- Houses and cools the speed controller of one drone motor, strapped to the side of an arm in the propellers' wash.
- Board: 191 × 80 × 1.6 mm, slid in from one end, components toward the arm. The tallest stand 16.5 mm, and leads bend beside them.
- Heat: 70 W at 100 A. It leaves through the board's back into an injected filler, 76 × 72 mm in area, 3.5 mm thick, 3.5 W/mK.
- Arm: a flat side 76 mm high; two cable ties pull the case against it.
- Each end is closed by a separate cap, held by two 2.9 mm tapping screws that stand 76.8 mm apart, 14 mm from the arm.
- Rain, dust and vibration.
- 360 a year, about 70 m if laid end to end.

Everything this case needs runs straight along its length: slots for the board, screw ports, fins. One extruded profile in 6063-T6 gives all of them, and the only work left is to saw it to 192 mm and anodise it. At 70 m a year a simple die is worth having; milling 360 boxes is not.

The section is 40 × 84 mm with 1.6 mm walls. The board slides in slots 2 mm wide, which hold it 3.5 mm from the outer wall, just the filler's thickness. At 70 W the filler drops 70 × 0.0035 / (3.5 × 0.076 × 0.072) = 13 K.

That wall carries twelve low fins, with grooves 4 mm wide and 2 mm deep. They make the face two fifths larger. They point away from the arm, into the moving air, and the opposite side is flat against the tubes. The wash comes down across the grooves, not along them, so the cooling gains less than the area does.

The screw ports are open-sided 2.3 mm bores, so the tapping screws need no drilling.

The model, in CadQuery:

```python
"""Controller case."""

import math
import cadquery as cq

ESC_L, ESC_T, ESC_H, ESC_WALL, ESC_R, ESC_CAP = 200, 40, 84, 1.6, 2.4, 4
FINS, FIN_PITCH, FIN_GAP, FIN_DEEP = 12, 6.5, 4, 2
ESC_PORT_Y, ESC_PORT_Z, ESC_PORT_D = 14, 38.4, 2.3  # screw ports
BOARD_T = 1.6
GAP_PAD_T = 3.5
ESC_BOARD_Y = ESC_T - FIN_DEEP - ESC_WALL - GAP_PAD_T


def along(half):
    """Half of an outline, with its mirror image across the x axis."""
    return half + [(p[0], -p[1], *p[2:]) for p in half[::-1] if p[1]]


def corner(before, at, after, radius):
    """Start, middle and end of the arc that rounds a corner."""
    a, b = (before - at).normalized(), (after - at).normalized()
    half = a.getAngle(b) / 2
    reach = radius / math.tan(half)
    return at + a * reach, at + (a + b).normalized() * (radius / math.sin(half) - radius), at + b * reach


def outline(plane, corners):
    """A closed wire through corners (x, y) or (x, y, radius)."""
    points = [cq.Vector(c[0], c[1]) for c in corners]
    arcs = [corner(points[k - 1], p, points[(k + 1) % len(points)], c[2]) if len(c) > 2 else (p,) for k, (p, c) in enumerate(zip(points, corners))]
    path = plane.moveTo(arcs[0][0].x, arcs[0][0].y)
    for k, arc in enumerate(arcs):
        if k:
            path = path.lineTo(arc[0].x, arc[0].y)
        if len(arc) > 1:
            path = path.threePointArc(arc[1], arc[2])
    return path.close()


def case_section():
    """Outside and inside of the controller's profile, as (y, z): fins outward, slots for the board, two screw ports."""
    h, root, roof = ESC_H / 2, ESC_T - FIN_DEEP, ESC_H / 2 - ESC_WALL
    gaps = [(k - (FINS - 2) / 2) * FIN_PITCH for k in range(FINS - 1)]
    fins = [c for z in gaps for c in ((ESC_T, z - FIN_GAP / 2, 0.4), (root, z - FIN_GAP / 2, 0.8), (root, z + FIN_GAP / 2, 0.8), (ESC_T, z + FIN_GAP / 2, 0.4))]
    outside = [(0, -h, ESC_R), (ESC_T, -h, ESC_R), *fins, (ESC_T, h, ESC_R), (0, h, ESC_R)]
    back, front, ledge = ESC_BOARD_Y + 0.2, ESC_BOARD_Y - BOARD_T - 0.2, roof - 2
    port, mouth, r = ESC_PORT_Z - 2.6, 0.6, ESC_PORT_D / 2
    half = [(root - ESC_WALL, ledge, 0.4), (back, ledge, 0.4), (back, roof, 0.4), (front, roof, 0.4), (front, ledge, 0.4), (front - 1.6, ledge, 0.4), (front - 1.6, roof, 0.4),
            (ESC_PORT_Y + 3, roof, 0.6), (ESC_PORT_Y + 3, port, 1.5), (ESC_PORT_Y + mouth, port, 0.4),
            *[(ESC_PORT_Y + r * math.sin(a), ESC_PORT_Z - r * math.cos(a)) for a in (math.radians(d) for d in range(30, 331, 20))],
            (ESC_PORT_Y - mouth, port, 0.4), (ESC_PORT_Y - 3, port, 1.5), (ESC_PORT_Y - 3, roof, 0.6), (ESC_WALL, roof, 0.6)]
    return outside, along(half)


outside, inside = case_section()
length = ESC_L - 2 * ESC_CAP
end = cq.Workplane("YZ", origin=(-length / 2, 0, 0))
case = outline(end, outside).extrude(length)
cavity = outline(cq.Workplane("YZ", origin=(-length / 2, 0, 0)), inside).extrude(length)

result = case.cut(cavity)
```
